What joins the wheel to the axle on our site rover? That part is yours. Measure outward along the axle from the seal sleeve's end, which is 15 mm across and presses on your part at 0.

- Axle: 11.97 mm, ending at 15.4. Its key is 4 mm wide, lies from 1.7 to 13.7, and its top is 7.5 mm from the axis.
- An M5 screw in the axle's end, with a 20 mm washer, must clamp your part and not the axle.
- Wheel: two discs back to back, each 2.5 mm thick with a 24 mm bore and four 5.5 mm holes on a 45 mm circle. The inner disc's face lies at 3.68 and is flat out to 60 mm in diameter. M5 bolts pass through from the hull side.

The wheel must run true. Torque reaches 2.5 N m, and a kerb gives 300 N across. Wet, gritty surroundings. 160 a year.

The part centres the wheel, clamps it square and takes torque from a key. All of that is round except the keyway, so it is turned from 6061 bar and then broached.

A flange 56 mm across and 3.68 mm thick backs the inner disc and has the four 5.5 mm bolt holes. The boss is 23.96 mm, 0.04 mm under the discs' bore, and runs through both, so one turned diameter centres the whole wheel.

The length is 16 mm. That is 0.6 mm past the axle's end, so the washer lands on the hub and the screw clamps it against the sleeve.

The keyway is 4 mm wide and reaches 7.8 mm from the axis, 0.3 mm above the key. The peak torque puts about 370 N on some 10 mm² of its side, 36 MPa, which aluminium bears well.

CAD program (FreeCAD, mm):

```python
"""Wheel hub. Clamped between seal sleeve and end washer; its boss centres both rim halves."""

import math
import FreeCAD as App
import Part
from FreeCAD import Vector

TRACK = 298
THIN = 2.28
CLEAR = {2.5: 2.9, 3: 3.4, 4: 4.5, 5: 5.5, 6: 6.6}  # ISO 273, medium
HOOD_W = 236
SKIRT_GAP = 0.5  # on each side, between the hull's lower shell (tub) and the upper one (hood) that fits over it
TUB_W = HOOD_W - 2 * (THIN + SKIRT_GAP)
BEARING_BORE = 12
KEY_W = 4
KEY_RISE = 1.8
HUB_Z, HUB_L, HUB_D, HUB_FLANGE_D, HUB_EDGE = 27.6, 16, 24, 56, 0.3
SLIP = 0.04  # clearance of a pilot
LEAD = 0.5  # lead-in chamfer
WHEEL_PCD = 45
RIM_WEB = 2.5


def sin(degrees):
    return math.sin(math.radians(degrees))


def cos(degrees):
    return math.cos(math.radians(degrees))


def polar(radius, angles):
    return [(radius * cos(a), radius * sin(a)) for a in angles]


DIAGONALS = (45, 135, 225, 315)
WHEEL_HOLES = polar(WHEEL_PCD / 2, DIAGONALS)
WHEEL_Z = (TRACK - TUB_W) / 2
HUB_FACE = WHEEL_Z - RIM_WEB - HUB_Z


def turned(outline):
    """Revolves an outline of (radius, z) about z."""
    points = [Vector(r, 0, z) for r, z in outline]
    half = Part.Face(Part.makePolygon(points + points[:1]))
    return half.revolve(Vector(0, 0, 0), Vector(0, 0, 1), 360)


def holes(z, points, d, depth):
    """Round holes from the height z, down."""
    return [Part.makeCylinder(d / 2, depth, Vector(x, y, z - depth)) for x, y in points]


face, end, boss, bore = HUB_FACE, HUB_L, (HUB_D - SLIP) / 2, BEARING_BORE / 2
hub = turned([(bore + HUB_EDGE, 0), (HUB_FLANGE_D / 2 - LEAD, 0), (HUB_FLANGE_D / 2, LEAD), (HUB_FLANGE_D / 2, face - LEAD), (HUB_FLANGE_D / 2 - LEAD, face),
              (boss, face), (boss, end - LEAD), (boss - LEAD, end), (bore + HUB_EDGE, end), (bore, end - HUB_EDGE), (bore, HUB_EDGE)])
hub = hub.cut(Part.makeBox(bore + KEY_RISE, KEY_W, end, Vector(0, -KEY_W / 2, 0)))
hub = hub.cut(holes(face, WHEEL_HOLES, CLEAR[5], face))

result = hub.removeSplitter()
Part.show(result)
```
